A robot's hollow tool shaft, 25 mm in diameter, carries one stop near its lower end and one at its upper end, both the same piece: 600 a year. Each lands on a urethane washer at the end of the stroke, 42 mm outside and 30 inside below, 45 and 26 above. The drive can push with 490 N, and a fall or overrun with 20 kg brings about 16 J. The upper stop ends flush with the shaft's end, where a spiral ring, 28.3 mm across and 1.2 thick, sits in a groove with its lower face 3 mm below that end. It travels through a 54 mm tube. The lower one dips 2 mm into a 48.5 mm skirt. Both are set by hand, without marking the shaft.

A set screw would mark the shaft, so the collar is slit once and drawn tight by a tangential M5 screw. With about 6.5 kN in the screw, friction holds roughly 2 x 0.12 x 6.5 = 1.6 kN, three times the drive's push. A hard landing can exceed that. At the top, the spiral ring then keeps the collar on the shaft; a recess 29.5 mm wide and 3 deep sinks it out of sight. The lower collar can slip and must be set again.

I turn it from C45, which takes the M5 thread in a narrow section. At 45 mm across and 12 mm high it covers either washer. The screw sits 17.5 mm off the axis, and the corner of its head stands 1.4 mm proud. That clears the 54 mm tube, and lies below the 2 mm that enter the skirt at first touch. A hard landing takes it into the skirt, whose wall lies 24.25 mm off the axis, so the head's seat is sunk to 5 mm from the middle of the slit. At 6 mm the corner would lie 24.4 mm off the axis and could strike; at 5 mm it lies √(10² + 21.75²) = 23.9 mm off, which leaves 0.3 mm beside it. The screw sits 5.6 mm above the lower face, because at mid-height its counterbore would come within 0.2 mm of the recess. A hard landing is still to be tested.

Edges are chamfered and the piece is nickel plated, since hands and grippers touch it.

The part in build123d (millimetres):

```python
"""Stop collar."""

from build123d import *

CLEAR = {3: 3.4, 4: 4.5, 5: 5.5, 6: 6.6, 8: 9.0}
LEAD_IN = 0.5
QUILL_D = 25
COLLAR_D = 45
COLLAR_T = 12
COLLAR_SCREW_R = 17.5
COLLAR_SCREW_Z = 5.6  # keeps the counterbore clear of the recess above and the chamfer below
COLLAR_SEAT = 5  # deep enough for the screw's head to pass into the skirt
COLLAR_SLIT = 1.5
COLLAR_RECESS = (29.5, 3)
ON_FLOOR = (Align.CENTER, Align.CENTER, Align.MIN)


def rod(d, z0, z1, spots=((0, 0),), mode=Mode.ADD):
    with Locations(*[(x, y, min(z0, z1)) for x, y in spots]):
        Cylinder(d / 2, abs(z1 - z0), align=ON_FLOOR, mode=mode)


def bore(d, z0, z1, spots=((0, 0),)):
    rod(d, z0, z1, spots, Mode.SUBTRACT)


def turned(corners, mode=Mode.ADD):
    """A revolved section of corners (radius, z). A third number rounds the corner, or chamfers it if negative."""
    with BuildSketch(Plane.XZ, mode=Mode.PRIVATE) as section:
        with BuildLine():
            Polyline(*[corner[:2] for corner in corners], close=True)
        make_face()
        for r, z, size in (corner for corner in corners if len(corner) > 2):
            (fillet if size > 0 else chamfer)(section.vertices().sort_by_distance((r, z, 0))[0], abs(size))
    revolve(section.sketch, Axis.Z, mode=mode)


COLLAR_SCREW = Plane((COLLAR_SEAT, COLLAR_SCREW_R, COLLAR_SCREW_Z), z_dir=(1, 0, 0))
COLLAR_SECTION = [(COLLAR_D / 2, COLLAR_T, -1), (COLLAR_D / 2, 0, -1), (QUILL_D / 2, 0, -LEAD_IN),
                  (QUILL_D / 2, COLLAR_T - COLLAR_RECESS[1]), (COLLAR_RECESS[0] / 2, COLLAR_T - COLLAR_RECESS[1]), (COLLAR_RECESS[0] / 2, COLLAR_T)]

with BuildPart() as collar:
    turned(COLLAR_SECTION)
    Box(COLLAR_SLIT, COLLAR_D, COLLAR_T, align=(Align.CENTER, Align.MIN, Align.MIN), mode=Mode.SUBTRACT)
    with Locations(COLLAR_SCREW):
        bore(9, 0, COLLAR_D)
        bore(CLEAR[5], 0, -COLLAR_SEAT)
        bore(5, 0, -COLLAR_D)

result = collar.part
```
